The frame of a welding lathe has two long steel tubes side by side, and something must hold them apart and square.

1. The long tubes are 100 mm square, their corners rounded to 12 mm. Their facing sides are parallel and 500 mm apart.
2. Four of these members lie between the long tubes. Their tops must be level with the tubes' tops, because a steel deck rests on all of them and is later ground flat.
3. Two more tie the legs near the floor, across the same 500 mm.
4. Worst load: 1.7 kN at mid-length, from a headstock and half of its work.
5. The frame stands indoors.
6. 72 a year.

The deck above is ground flat, so stiffness counts for more than strength. I use 100 x 100 x 4 mm square tube in S235, the same height as its neighbours, so the tops come level without packing. Taken as simply supported, 1.7 kN at the middle gives 1,700 x 500 / 4 / 44,000 mm³ = 4.8 MPa and about 0.01 mm of sag.

It is sawn square to 500 mm and welded in at both ends. That would seal it, and the air heated by welding would blow through the last of the bead. A 6.5 mm hole through one wall at mid-length lets it out. The long tubes' rounded corners leave a groove at this piece's top and bottom walls, 3 mm wide at the inside and 12 mm at the outside. Weld fills it, and is dressed flush on top so that the deck lies down. The lower ties carry far less, but using the same piece leaves one length to saw.

The part in CadQuery (millimetres):

```python
"""Cross tube, drawn standing on end: its length runs up Z from 0. In the frame it lies with its -X side, which has the vent, facing down."""

import cadquery as cq

TUBE, TUBE_WALL, TUBE_R = 100, 4, 8  # the frame's square tube
BACKBONE_X = (-467, 133)
VENT = 6.5
CROSS_L = BACKBONE_X[1] - BACKBONE_X[0] - TUBE


def tube_section(size, wall, r):
    inner = size - 2 * wall
    return (
        cq.Sketch()
        .rect(size, size)
        .vertices()
        .fillet(r)
        .reset()
        .face(cq.Sketch().rect(inner, inner).vertices().fillet(r - wall).reset(), mode="s")
    )


length = CROSS_L

vent = (
    cq.Workplane("YZ", origin=(-TUBE / 2, 0, length / 2))
    .circle(VENT / 2)
    .extrude(TUBE_WALL)
)  # vent for welding

result = (
    cq.Workplane("XY")
    .placeSketch(tube_section(TUBE, TUBE_WALL, TUBE_R))
    .extrude(length)
    .cut(vent)
)
```
